Design the sloping control front of a bench syringe pump, above its mains supply; 1,000 a year. x is from the middle, heights from the bench.

- Behind: wet deck, 280 mm wide, top at 85 mm, edge 99.2 mm behind your front. Its spills must miss the keys.
- Below: floor pan at 6 mm, with M4 side threads 48 mm behind the front, 16 mm up.
- Face: 35° from horizontal, starting 25 mm up; v runs up it.
- Display: 80 × 47 mm pane at x −70.5, v 57.5; screws 88 × 65 mm apart.
- Key stems, 3.5 mm: x −14, 4, 22, 43.5 at v 31, 46, 61, 76; also 59.5, 31.
- Key board screws: x −5, 51 at v 20.5, 86.5; x 103 at v 32, 75.
- Dial bush, 7 mm: x 85, v 53.5.
- Over the face: a 0.28 mm PET film, glued on. It covers the keys, and the pane is glued to its back, round its window; only the dial's bush passes through.

Keys are pressed with 4.5 N, and everything is wiped with 70% ethanol.

The main demand is to keep a wet deck away from keys and mains. I laser-cut and bend the console from 1.21 mm DC01 steel, weld its corners shut and powder-coat it.

The face is 115 mm long and takes 115 × cos 35° = 94 mm of depth. At its top a 9 mm flange turns down square to it and meets the deck's edge, where it is welded. The rounded bend stands 4.9 mm above the deck, so spills run off elsewhere.

Cheeks close the sides, with 5.5 mm holes for the pan's M4 screws. The front lip and the ridge lap over the cheeks' edges.

Ten 4.2 mm holes take self-clinching standoffs for display and key board, so no screw heads show on the face. Key holes of 8 mm clear the stems by 2.25 mm all round; the glued film keeps ethanol out of them and out of the pane's opening. The dial's hole is 7.3 mm, close enough to steady its bush. The pane's opening leaves 0.25 mm a side.

The model, in CadQuery:

```python
"""Console. x = 0 is its middle, z = 0 the bench; y = 0 lies 148 mm behind the front."""

import math
import cadquery as cq

M4_LOOSE = 5.5
M3_CLINCH = 4.2
WIDTH = 280
FRONT = -148
FOOT_H, LIP, DECK = 6, 25, 85
SLOPE, SLOPE_L, RIDGE_L = 35, 115, 9
SHEET = 1.21
BEND_R = 1.5
CORNER_GAP = 0.2
BEND_OUT = BEND_R + SHEET
PANEL = cq.Plane((0, FRONT, LIP), (1, 0, 0), (0, -math.sin(math.radians(SLOPE)), math.cos(math.radians(SLOPE))))
RIDGE = PANEL.toWorldCoords((0, SLOPE_L, 0))
SEAM = RIDGE.y + (RIDGE.z - DECK + SHEET) * math.tan(math.radians(SLOPE))  # the deck's edge, where the console is welded on
SIDE_SCREW = (-100, 16)  # y, z
LCD = (-70.5, 57.5)
LCD_PITCH = (88, 65)
PANE = (80, 47)
KEY_PITCH = 18
KEY_ROW_PITCH = 15
FIRST_KEY = (-14, 76)
FUNCTION_X = 43.5
ROWS = [FIRST_KEY[1] - i * KEY_ROW_PITCH for i in range(4)]
KEYS = [(FIRST_KEY[0] + i * KEY_PITCH, v) for v in ROWS for i in range(3)] + [(FUNCTION_X, v) for v in ROWS] + [(FUNCTION_X + 16, ROWS[3])]
DIAL = (85, 53.5)
ENCODER_BUSH_D = 7
KEY_BOARD_HOLES = [(u, v) for u in (-5, 51) for v in (20.5, 86.5)] + [(103, 32), (103, 75)]


def folded(plane, points, radius, thickness):
    """The section of a bent sheet; the metal lies to the left of the points."""
    points = [cq.Vector(*p) for p in points]
    along = [(b - a).normalized() for a, b in zip(points, points[1:])]
    left = [cq.Vector(-d.y, d.x) for d in along]
    bends = []
    for corner, n1, n2 in zip(points[1:], left, left[1:]):
        middle = (n1 + n2).normalized()
        bends.append((corner + middle * (radius / middle.dot(n1)), n1, middle, n2))

    section = cq.Workplane(plane).moveTo(points[0].x, points[0].y)
    for centre, n1, middle, n2 in bends:
        start = centre - n1 * radius
        section = section.lineTo(start.x, start.y).threePointArc(centre - middle * radius, centre - n2 * radius)
    end = points[-1] + left[-1] * thickness
    section = section.lineTo(points[-1].x, points[-1].y).lineTo(end.x, end.y)
    inner = radius - thickness
    for centre, n1, middle, n2 in reversed(bends):
        start = centre - n2 * inner
        section = section.lineTo(start.x, start.y).threePointArc(centre - middle * inner, centre - n1 * inner)
    end = points[0] + left[0] * thickness
    return section.lineTo(end.x, end.y).close()


def on_slope(v, depth=0):
    point = PANEL.toWorldCoords((0, v, -depth))
    return point.y, point.z


half, inset = WIDTH / 2, SHEET + CORNER_GAP
low, high = BEND_OUT * math.tan(math.radians(90 - SLOPE) / 2), SLOPE_L - BEND_OUT  # the flat part of the slope
ridge = cq.Plane(RIDGE, (1, 0, 0), PANEL.yDir)
across = cq.Plane(PANEL.toWorldCoords((0, high, 0)), (1, 0, 0), PANEL.yDir * -1)

console = folded(
    "YZ", [on_slope(SLOPE_L, RIDGE_L), on_slope(SLOPE_L), (FRONT, LIP), (FRONT, FOOT_H)], BEND_OUT, SHEET
).extrude(half - BEND_OUT, both=True)
console = console.union(
    folded(
        across, [(half, -2 * BEND_OUT), (half, 0), (-half, 0), (-half, -2 * BEND_OUT)], BEND_OUT, SHEET
    ).extrude(high - low)
)

# cheeks
cheek = (
    cq.Workplane("YZ")
    .workplane(offset=half)
    .polyline([
        (FRONT + inset, FOOT_H),
        (SEAM, FOOT_H),
        (SEAM, DECK - BEND_OUT),
        on_slope(SLOPE_L - inset, RIDGE_L + CORNER_GAP),
        on_slope(SLOPE_L - inset, BEND_OUT),
        on_slope(0, BEND_OUT),
        (FRONT + inset, LIP - BEND_OUT),
    ])
    .close()
    .extrude(-SHEET)
)
console = console.union(cheek).union(cheek.mirror("YZ"))

# lip and ridge lap the cheeks
console = console.union(
    cq.Workplane("XY", origin=(0, FRONT + SHEET / 2, FOOT_H))
    .box(WIDTH, SHEET, LIP - low - FOOT_H, centered=(True, True, False))
)
console = console.union(
    cq.Workplane(ridge)
    .center(0, (RIDGE_L + BEND_OUT) / 2)
    .rect(WIDTH, RIDGE_L - BEND_OUT)
    .extrude(-SHEET)
)

pane = cq.Sketch().rect(PANE[0] + 0.5, PANE[1] + 0.5).vertices().fillet(1)
console = (
    console
    .cut(cq.Workplane(PANEL).center(*LCD).placeSketch(pane).extrude(-SHEET))
    .cut(cq.Workplane(PANEL).pushPoints(KEYS).circle(4).extrude(-SHEET))
    .cut(cq.Workplane(PANEL).center(*DIAL).circle(ENCODER_BUSH_D / 2 + 0.15).extrude(-SHEET))
    .cut(cq.Workplane(PANEL).center(*LCD).rarray(*LCD_PITCH, 2, 2).circle(M3_CLINCH / 2).extrude(-SHEET))
    .cut(cq.Workplane(PANEL).pushPoints(KEY_BOARD_HOLES).circle(M3_CLINCH / 2).extrude(-SHEET))
    .cut(cq.Workplane("YZ").center(*SIDE_SCREW).circle(M4_LOOSE / 2).extrude(half, both=True))
)

result = console
```
